The front half of a serving robot's long skirt hides the chassis and carries its sensors; it bears no load but knocks from shoes and chairs. Heights are from the floor, angles from straight ahead. It is bonded at the bottom to a steel ring of 254.85 mm radius between 75 and 95 high, and at both sides to the rear half. Behind each side joint both halves also lap onto bonded ABS strips, 2 mm thick and 40 wide, from 95 to 182 and from 274 to 856 high. At the top a foam ring of 98 radius presses from inside at 866 to 876. The torso above, 95 in radius, starts at 880 and must not rest on it. Four sensors snap into 19 mm holes: at 225 high straight ahead and 31 degrees to each side, and at 374 straight ahead. A loudspeaker basket, 72 across, enters at each side joint at 228. Its cover's screws sit 9 degrees ahead of the joint, at 182 and 274. The hem stays 20 or more up. Yearly need: 150.

A half-bell 852 mm tall is too big to print and too curved to fold, so it is vacuum-formed from ABS. Parted at the sides, where it is widest, it has no undercut toward the front. The wall is 3 mm.

The side is one arc of 2,045 mm radius. It is widest at 80 high with 258 outside, which leaves 0.15 mm for glue round the ring, and narrows to about 96 at the top. There it ends at 877, 3 mm under the torso, so the frame alone carries the upper body. The inside at the foam is about 2.4 mm smaller than the foam, which steadies it. The hem is at 25.

After trimming, the sensor holes are drilled square to the surface. Half of each 84 mm loudspeaker opening lies in this piece, with four 4 mm screw holes for the covers. Each side edge stands back 0.075 mm for the glue joint. It is painted after bonding.

The model, in CadQuery:

```python
"""Skirt front."""

import math
import cadquery as cq

WALL = 3
BOND_GAP = 0.15  # adhesive between a fitting and the shell under it
SEAM = BOND_GAP / 2  # a formed shell's trimmed edge stands back this far from its joint
WAIST_GAP = 3
HEM_Z, WAIST_Z = 25, 880
SKIRT_R, SKIRT_WIDEST_Z, SKIRT_ARC = 258, 80, 2045  # the bell's side is one arc
PROBES = [(-31, 225), (0, 225), (31, 225), (0, 374)]  # degrees round from the front, height
PROBE_D = 19
POD_Z = 228
POD_HOLE = 84  # in the skirt behind each pod
POD_SCREWS = [(9, POD_Z + rise) for rise in (-46, 46)]  # degrees from the seam, height


def level(turn):
    """The level direction so many degrees round from the front, toward the robot's left."""
    return cq.Vector(math.sin(math.radians(turn)), -math.cos(math.radians(turn)), 0)


def skirt_radius(z, wall=0):
    return SKIRT_R - SKIRT_ARC + math.sqrt((SKIRT_ARC - wall) ** 2 - (z - SKIRT_WIDEST_Z) ** 2)


def on_skirt(turn, z):
    """A plane on the skirt's outer face, its z square to the face and its y upward."""
    rise = (z - SKIRT_WIDEST_Z) / SKIRT_ARC
    way = level(turn) * math.sqrt(1 - rise**2) + cq.Vector(0, 0, rise)
    return cq.Plane(level(turn) * skirt_radius(z) + cq.Vector(0, 0, z), level(turn + 90), way)


def bell(bottom, top):
    middle = (bottom + top) / 2
    return (
        cq.Workplane("YZ")
        .moveTo(skirt_radius(bottom), bottom)
        .threePointArc((skirt_radius(middle), middle), (skirt_radius(top), top))
        .lineTo(skirt_radius(top, WALL), top)
        .threePointArc((skirt_radius(middle, WALL), middle), (skirt_radius(bottom, WALL), bottom))
        .close()
        .revolve(360, (0, 0), (0, 1))
    )


def skirt_holes():
    """Place and size of each drilled hole in the front half."""
    holes = [(on_skirt(turn, POD_Z), POD_HOLE) for turn in (90, -90)]
    holes += [(on_skirt(way * (90 - turn), z), 4) for way in (1, -1) for turn, z in POD_SCREWS]
    return holes + [(on_skirt(*at), PROBE_D) for at in PROBES]


front = (
    cq.Workplane("XY")
    .box(2 * SKIRT_R + 20, SKIRT_R + 10, WAIST_Z + 10, centered=(True, False, False))
    .translate((0, -SKIRT_R - 10 - SEAM, 0))
)
half = bell(HEM_Z, WAIST_Z - WAIST_GAP).intersect(front)
for place, size in skirt_holes():
    half = half.cut(cq.Workplane(place).circle(size / 2).extrude(15, both=True))

result = half
```
